Cooling water has to run round inside the underside of a pump's round aluminium base and take up its heat. You design the water line; the base will be grooved to suit it.

Take the pump's axis and the base's underside as datum. Two stainless connection blocks stand side by side at the rim. Their sockets are 8.1 mm wide and 4 mm deep, with mouths 128 mm from the axis and 10 mm up, at −41° and −19°. The sockets face away from each other, square to the radius.

Screws and a heater occupy the base out to a radius of 118 mm, and a sensor starts at 140 mm. The exhaust bore crosses overhead, 15 mm above the underside.

Supply is 2 L/min at up to 4 bar and 15 to 25 °C. A leak here would reach the electronics below, so there must be no joint between the blocks. Build rate: 300 pumps a year.

Both sockets lie at the same radius and point along the circle, so a single hoop joins them the long way round. It spans 338° at a radius of 128 mm, giving 755 mm of tube in contact with the base and no joint. The radius is 16 tube diameters, so the tube rolls without flattening.

I use 8 x 1 mm tube in stainless 304, which water doesn't rust and which can be brazed to the blocks. In the 8.1 mm sockets it leaves 0.05 mm all round for silver braze. Each end has 4 mm of straight tube, because a curved end would not enter the socket squarely.

The 6 mm bore carries 2 L/min at 33.3/28.3 = 1.2 m/s, fast enough for turbulent flow and good heat transfer. At 4 bar the wall sees 0.4 × 3/1 = 1.2 MPa. The tube's top lies 14 mm above the underside, 1 mm below the exhaust bore.

CAD program (CadQuery, mm):

```python
"""Water tube. The origin is on the pump's axis, level with the tube's centreline, 10 mm above the base's underside."""

import math

import cadquery as cq

HOOP_R, TUBE_D, TUBE_WALL, SOCKET = 128, 8, 1, 4
HOOP_ENDS = (-41, -19)

first, last = HOOP_ENDS[1], HOOP_ENDS[0] + 360


def hoop_point(angle, along=0):
    """Point on the hoop at an angle, moved along the tangent there."""
    a = math.radians(angle)
    return (
        HOOP_R * math.cos(a) - along * math.sin(a),
        HOOP_R * math.sin(a) + along * math.cos(a),
    )


start = hoop_point(first, -SOCKET)
path = (
    cq.Workplane("XY")
    .moveTo(*start)
    .lineTo(*hoop_point(first))
    .threePointArc(hoop_point((first + last) / 2), hoop_point(last))
    .lineTo(*hoop_point(last, SOCKET))
    .wire()
)

a = math.radians(first)
section = cq.Plane(
    origin=(start[0], start[1], 0),
    xDir=(0, 0, 1),
    normal=(-math.sin(a), math.cos(a), 0),
)
result = (
    cq.Workplane(section)
    .circle(TUBE_D / 2)
    .circle(TUBE_D / 2 - TUBE_WALL)
    .sweep(path)
)
```
